Two angular contact bearings 7005 (15 degree contact, 25 x 47 x 12) sit back to back on a spindle that turns at 24,000 rpm. A spacer of 16.000 mm, 31 outside, separates their inner rings. Yours separates the outer rings, which stand still in a 47 H6 bore and are clamped end to end; their shoulders measure 41 inside.

The bearings come matched for a light preload of 60 N with equal spacers. On this shaft, however, the inner rings sit 1 to 4 µm tight and swell, which adds preload. The pair should end up near its delivered preload, because too much overheats it. The faces must not settle in use. One is needed per spindle, 4,000 a year.

Length is what matters here. Each bearing turns a micron of swelling into 1/(2 tan 15°) = 1.9 µm of axial squeeze. Over two bearings, with about four fifths of the fit reaching the raceway, that makes three times the fit. The middle fit of 2.5 µm therefore asks for about 8 µm. Back to back, a shorter outer spacer relieves the pair, so this one is 15.992 long.

Such a difference only holds if both faces are flat, parallel and hard. The ring is turned from 100Cr6 tube, hardened, and ground as a set with its inner partner.

Its bore is 41, like the rings' shoulders, so it bears on their full faces and stays 5 mm clear of the turning inner spacer. The outside is 46.96: it slides into the bore without locating there. Edges are broken by 0.3 to keep burrs off the faces.

The model, in FreeCAD:

```python
"""Outer spacer."""

import FreeCAD as App
import Part
from FreeCAD import Vector

F_OUTER, F_OD = 41, 47  # 7005
SPACER, SLIP = 16, 0.04
SPACER_OFFSET = 0.008  # the outer spacer is shorter by about three times the inner rings' middle fit on the shaft, 0.0025, so that the pair keeps its light preload
OUTER_SPACER = (F_OUTER, F_OD - SLIP, SPACER - SPACER_OFFSET)


def make_spacer(bore, outside, length):
    c = 0.3
    r_in, r_out = bore / 2, outside / 2
    profile = Part.makePolygon([
        Vector(r_in + c, 0, 0),
        Vector(r_out - c, 0, 0),
        Vector(r_out, 0, c),
        Vector(r_out, 0, length - c),
        Vector(r_out - c, 0, length),
        Vector(r_in + c, 0, length),
        Vector(r_in, 0, length - c),
        Vector(r_in, 0, c),
        Vector(r_in + c, 0, 0),
    ])
    return Part.Face(profile).revolve(Vector(0, 0, 0), Vector(0, 0, 1), 360)


result = make_spacer(*OUTER_SPACER)
Part.show(result)
```
